On the left side of an outdoor robot, a small service opening needs a removable cover.
- The recess is 46 long and 60 high, with 4 mm corners.
- Its floor lies 6.66 under the outer skin, and has an opening of 18 by 44 in the middle.
- Two M3 threads in the floor lie at half height, 15 to either side of the middle.
- A foam seal, 3 thick, covers the floor's rim. Stops round both screws let it be squeezed to 2.
- Apart from low, round screw heads, the cover must end flush with the skin within 0.5, so that clothing doesn't catch.
- Hose jets (IP55). The foam pushes back with about 35 N.

The yearly need is 100.

Under the skin there are 6.66 mm, and the squeezed foam takes 2. A solid 4.76 mm plate fills the rest and stands only 0.1 proud. A thin folded lid would need corners closed and ground on a piece this small, so one laser cut is simpler.

The outline is 44 by 58 with 3 mm corners: 1 mm of gap all round, enough for paint and for getting it out.

Two screws at half height leave 29 mm of plate above and below them. The thickness helps here, since 35 N of foam can't bend it away from the seal. Both holes are 3.4 mm, so the flap can be centred before it is tightened. I use 5052, which stands the weather and takes the body's white powder coat.

CAD program (CadQuery, mm):

```python
"""Service flap, drawn in its place on the robot.

The origin lies on the floor under the middle of the drive axle; x points out of the robot's left side, y to its tail and z up.
"""

import cadquery as cq

SIDES = (1, -1)  # toward the tail, toward the nose

SKIN = 1.9
PLATE = 4.76
CLEAR = {1.6: 1.8, 2.5: 2.9, 3: 3.4, 4: 4.5, 5: 5.5, 6: 6.6, 8: 9, 10: 11}  # ISO 273
TAIL_X = 307
FLAP = (402, 350, 44, 58)  # on the left quarter: y, z, length, height
DOOR_SEAT_X = TAIL_X - SKIN - PLATE
DOOR_GAP = 2
DOOR_X = DOOR_SEAT_X + DOOR_GAP + PLATE


def door(y, z, length, height):
    screws = [(s * (length / 2 - 7), 0) for s in SIDES]
    return (
        cq.Workplane("YZ", origin=(DOOR_X, y, z))
        .rect(length, height)
        .extrude(-PLATE)
        .edges("|X")
        .fillet(3)
        .faces(">X")
        .workplane(origin=(DOOR_X, y, z))
        .pushPoints(screws)
        .hole(CLEAR[3])
    )


result = door(*FLAP)
```
